A small air gripper needs a foot that closes its cylinder, feeds it with 6 bar and lets the user set its height by at least 20 mm in a clamp of 16 H7 bore, 10 mm thick. From the lower face of the gripper's 24 mm body (z = 0, up positive), the body has a 21 mm seal bore up to z = 2.2, then an M20 x 1 thread to 6.5, where the resting piston, 17.85 mm across, needs a stop; its screw head and 9 mm washer hang 4.8 mm below it. The air fitting has an M5 stud and a hexagon 10 mm across flats, a plate bars the way 47 mm below the datum, and 100 are made a year.

Plug, air pipe and clamping post can be one turned piece of 6061.

The upper end screws into the body. An O-ring of 1.5 mm cord lies in a groove of 18.6 mm diameter; the 21 mm bore leaves it 1.2 mm. Air at 6 bar pushes the plug out with 0.6 x π/4 x 21² = 208 N, which the M20 thread carries. The end face stops the piston, and a recess 12 mm wide and 6 mm deep clears its screw.

Below a 2 mm flange with spanner flats, the post is plain, 15.97 mm across and 43 mm long. That is 10 mm for the clamp, 22 mm of setting, and 11 mm from the foot to the top of the fitting's hexagon. It ends at z = -45.

The air enters at the side, since the plate leaves no room below. A milled flat seats the fitting, and a 4.5 mm passage leads up to the recess.

The part in build123d (millimetres):

```python
"""Gripper shank. Closes the cylinder and stands in the bracket; z = 0 is the face that the body sits on."""

import math
from build123d import *

DOWN = (Align.CENTER, Align.CENTER, Align.MAX)
PORT = 5
PORT_PITCH = 0.8
PORT_DRILL = 4.2
CLAMP_BORE = 16
SHANK_D = CLAMP_BORE - 0.03
BODY_D = 24
BODY_L = 61
END_THREAD = 20
END_SPIGOT_L = 6.5
END_SEAL_L = 2.2
END_GROOVE_D = 18.6
END_FLANGE_L, END_FLATS, END_RECESS, END_RECESS_DEPTH = 2, 22, 12, 6
END_SHANK_L, END_PASSAGE, END_PASSAGE_PAST = 43, 4.5, 3  # a plain shank that slides in its clamp
END_FLAT_X, END_FLAT_L, END_PORT_RISE, END_PORT_DEPTH = 6.5, 12.5, 6, 8  # the port at its side
END_FOOT = -END_FLANGE_L - END_SHANK_L
END_PORT = Plane((-END_FLAT_X, 0, END_FOOT + END_PORT_RISE), x_dir=(0, 1, 0), z_dir=(-1, 0, 0)).location


def drill_point(d):
    return d / 2 / math.tan(math.radians(70))


def drilled(d, depth):
    """Cuts a blind hole that ends in the point of a 140 degree drill, down from the present locations."""
    with BuildPart(mode=Mode.PRIVATE) as hole:
        with BuildSketch(Plane.XZ):
            Polygon((0, 0), (0, -depth - drill_point(d)), (d / 2, -depth), (d / 2, 0), align=None)
        revolve()
    add(hole.part, mode=Mode.SUBTRACT)


def half_section(*corners):
    """The half section of a round piece, from its (radius, z) corners."""
    with BuildSketch(Plane.XZ, mode=Mode.PRIVATE) as section:
        Polygon(*corners, align=None)
    return section.sketch


r, floor = END_THREAD / 2, END_SPIGOT_L - END_RECESS_DEPTH
with BuildPart() as shank:
    revolve(half_section((0, END_FOOT), (SHANK_D / 2 - 0.5, END_FOOT), (SHANK_D / 2, END_FOOT + 0.5), (SHANK_D / 2, -END_FLANGE_L), (BODY_D / 2, -END_FLANGE_L), (BODY_D / 2, 0),
                         (END_GROOVE_D / 2, 0), (END_GROOVE_D / 2, END_SEAL_L), (r, END_SEAL_L), (r, END_SPIGOT_L - 0.7), (r - 0.7, END_SPIGOT_L),
                         (END_RECESS / 2, END_SPIGOT_L), (END_RECESS / 2, floor), (0, floor)))
    Box(END_FLATS, BODY_D, 2 * BODY_L, mode=Mode.INTERSECT)
    with Locations((-END_FLAT_X, 0, END_FOOT)):
        Box(SHANK_D, SHANK_D, END_FLAT_L, align=(Align.MAX, Align.CENTER, Align.MIN), mode=Mode.SUBTRACT)
    with Locations((0, 0, floor)):
        drilled(END_PASSAGE, floor - END_PORT.position.Z + END_PASSAGE_PAST)
    with Locations(END_PORT):
        Cylinder(PORT / 2, END_PORT_DEPTH, align=DOWN, mode=Mode.SUBTRACT)
        drilled(PORT_DRILL, END_PORT_DEPTH + 2 * PORT_PITCH)

result = shank.part
```
